A hollow steel post rises from a robot's deck and hides the cables to its head. It is welded to the frame at the top, but its lower end is an open tube, 38.9 x 16.6 mm inside. Close that end so that the deck can be screwed to it.

The deck lies flat against the post's end. Measured from the post's axis, it has 3.6 mm holes at 15 mm to either side, for M3 screws put in from below, and a round-ended slot of 20 x 12 mm for the cables. The slot must stay open to its full size, since the leads pass with their plugs on. A 150 N knock halfway up the post puts about 75 N sideways on this joint. There is no access from inside the tube. 300 a year, painted with the frame.

With no access inside the tube, the threads have to be in the part itself. I use a plate of S235 steel, 3.04 mm thick, tapped M3. That gives six turns of thread, plenty for 38 N a screw.

Steel also lets the plate be welded into the tube's end and dressed flat, so that the deck meets it squarely. The outline is 38.7 x 16.4 mm, about 0.1 mm smaller than the bore on each side: it drops in, and the weld closes the gap.

The cable slot keeps its full 20 x 12 mm. It leaves 2.2 mm of steel along each long side and 3.5 mm between its ends and the threads.

Outline and slot are laser cut. The two holes are drilled and tapped, since a clean bore gives a better thread than a cut edge.

CAD program (CadQuery, mm):

```python
"""Post foot."""

import cadquery as cq

PLATE = 3.04
TUBE_W = 19.05
MAST_W = 41.275
TUBE_T = 1.2
WELD_GAP = 0.1
MAST_SCREWS = 30
DUCT = (20, 12)


def pair(x, y=0):
    """A point and its mirror image."""
    return [(x, y), (-x, y)]


foot = (
    cq.Workplane("XY")
    .rect(MAST_W - 2 * (TUBE_T + WELD_GAP), TUBE_W - 2 * (TUBE_T + WELD_GAP))
    .extrude(PLATE)
    .edges("|Z")
    .fillet(1)
)
duct = cq.Workplane("XY").slot2D(*DUCT).extrude(PLATE)
screws = cq.Workplane("XY").pushPoints(pair(MAST_SCREWS / 2)).circle(3 / 2).extrude(PLATE)

result = foot.cut(duct).cut(screws)
```
